The flat deck of our greenhouse robot ends in a nose that slopes down at 29.3°. Please design the member that carries one side of that nose.

It continues a 40 × 40 × 2 mm steel top rail of the welded frame, whose end is cut 14.65° off square. Take as datum the point where the two axes meet. The underside of the nose cover lies 20 mm above your axis, and two M5 screws come down through it at 22.4 and 144.4 mm from the datum. The screws must come out again for service, with no access from below.

Someone leaning on the nose can put 300 N on the lower screw. The air is humid, and the whole frame is powder coated after welding. We need 100 a year.

The member has to meet a 40 mm square tube at an angle and hold two screws. The same 40 × 40 × 2 mm S235 tube does this best: with its end sawn at 14.65° too, all four walls meet the rail's walls and can be welded round. The bead across the upper wall is then ground flush before coating, because the cover lies directly on that wall.

The 300 N at 144 mm gives 43 N m at the joint. The section modulus is about 3,500 mm³, so the stress is about 12 MPa.

The far end is sawn square 159 mm along the axis from the datum, which leaves about 15 mm beyond the lower screw.

A 2 mm wall is too thin for a lasting M5 thread. The upper wall therefore gets two 7 mm holes for M5 rivet nuts, set from above after coating. The holes are drilled in a jig before welding.

The model, in FreeCAD:

```python
"""Rear bearer."""

from math import atan, degrees, radians, tan
import FreeCAD as App
import Part
from FreeCAD import Vector

HALF_LENGTH = 700
KNEE_Z = 303
DECK_Z = 390
FRONT_TOP, REAR_TOP = 520, 545  # where the deck ends and each nose begins to slope
SHEET = 1.5
NOSE_SCREWS = (28, 150)  # down the slope
TUBE, WALL, TUBE_CORNER = 40, 2, 4
RIVET_NUT = {5: (7, 12), 6: (9, 14.5)}  # hole, length


def level(points, z):
    return [Vector(x, y, z) for x, y in points]


def drill(part, places, d, depth):
    """Holes into the part, down from each place."""
    return part.cut([Part.makeCylinder(d / 2, depth, p - Vector(0, 0, depth)) for p in places])


def rounded_bar(width, height, corner, start, length):
    """A bar along x with its long edges rounded."""
    bar = Part.makeBox(length, width, height, Vector(start, -width / 2, -height / 2))
    return bar.makeFillet(corner, [e for e in bar.Edges if e.BoundBox.XLength > length / 2])


def hollow_section(width, height, wall, start, length):
    outside = rounded_bar(width, height, TUBE_CORNER, start, length)
    inside = rounded_bar(width - 2 * wall, height - 2 * wall, TUBE_CORNER - wall, start, length)
    return outside.cut(inside)


def slope(top):
    return degrees(atan((DECK_Z - KNEE_Z) / (HALF_LENGTH - top)))


def mitre(top):
    """How far short of the deck's end the axes of top rail and bearer meet."""
    return (SHEET + TUBE / 2) * tan(radians(slope(top) / 2))


BEARER_NUTS = {top: {5: level([(x - mitre(top), 0) for x in NOSE_SCREWS], TUBE / 2)} for top in (FRONT_TOP, REAR_TOP)}


def drill_for_rivet_nuts(part, nuts):
    for size, places in nuts.items():
        part = drill(part, places, RIVET_NUT[size][0], WALL)
    return part


def bearer_length(top):
    return round(NOSE_SCREWS[1] + 15 - mitre(top))


top = REAR_TOP

bearer = hollow_section(TUBE, TUBE, WALL, -TUBE, bearer_length(top) + TUBE)

# the mitred end, square to half the slope
waste = Part.makeBox(2 * TUBE, 2 * TUBE, 2 * TUBE, Vector(-2 * TUBE, -TUBE, -TUBE))
waste.rotate(Vector(0, 0, 0), Vector(0, 1, 0), -slope(top) / 2)
bearer = bearer.cut(waste)

bearer = drill_for_rivet_nuts(bearer, BEARER_NUTS[top])

result = bearer
Part.show(result)
```
